Three motor leads run along the top of each quadcopter arm, right under the propeller. Without protection they flap in the downwash and get cut in crashes. Design what guards them.

Measured from the motor's axis inward, the arm is straight and flat from 20 to 58 mm, and 9.5 mm wide. The leads are 1.7 mm in diameter and lie side by side at 1.8 mm pitch. They are soldered at the inner end after your part is on. When an arm breaks, the part must come off it by hand while the leads stay soldered. The blades pass 19 mm above the arm, so height is no problem.

Expect stones, grass and knocks. Four to a craft, 12,000 a year.

A channel open below would touch the arm only on its two thin edges. I make a closed duct instead: its whole floor, 34 x 9.5 mm, takes double-sided tape. It is threaded over the leads before soldering, and later peels off the arm and stays on them.

Polycarbonate takes knocks, and 12,000 a year justifies a mould. Two cores enter from the ends and meet in the middle, each with 0.6 degrees of draft. The walls are therefore 1.2 mm thick at mid-length and about 1.0 mm at the ends.

At its narrowest the duct is 7.1 x 1.9 mm. The three leads need 5.3 x 1.7 mm. Outside it is 4.3 mm high, with bevelled upper edges.

The part in CadQuery (millimetres):

```python
"""Wire cover. Its origin is the middle of its inner end, on the arm's top face, 54 mm from the motor's axis; x runs outward to the motor, z up."""

from math import radians, sqrt, tan
import cadquery as cq

ARM_W = 9.5
COVER_L = 34
COVER_H = 4.3
COVER_EDGE = 0.9
COVER_WALL = 1.2
COVER_LEAN = 0.15
DRAFT = 0.6


def flipped(points, a=1, b=1):
    """The same run of points, mirrored and walked backward."""
    return [(a * x, b * y) for x, y in reversed(points)]


def cover_section(inset):
    """The cover's section, so far inside its skin."""
    w, h, edge = ARM_W / 2 - inset, COVER_H - inset, COVER_EDGE - inset * (2 - sqrt(2))
    half = [(w, inset), (w - COVER_LEAN, h - edge), (w - COVER_LEAN - edge, h)]
    return half + flipped(half, a=-1)


def cover_duct(end):
    """Half of the leads' way: it narrows from that end to the middle."""
    return (
        cq.Workplane("YZ", origin=(end, 0, 0))
        .polyline(cover_section(COVER_WALL - COVER_L / 2 * tan(radians(DRAFT))))
        .close()
        .workplane(offset=COVER_L / 2 - end)
        .polyline(cover_section(COVER_WALL))
        .close()
        .loft(ruled=True)
    )


cover = cq.Workplane("YZ").polyline(cover_section(0)).close().extrude(COVER_L)
for end in (0, COVER_L):
    cover = cover.cut(cover_duct(end))

result = cover
```
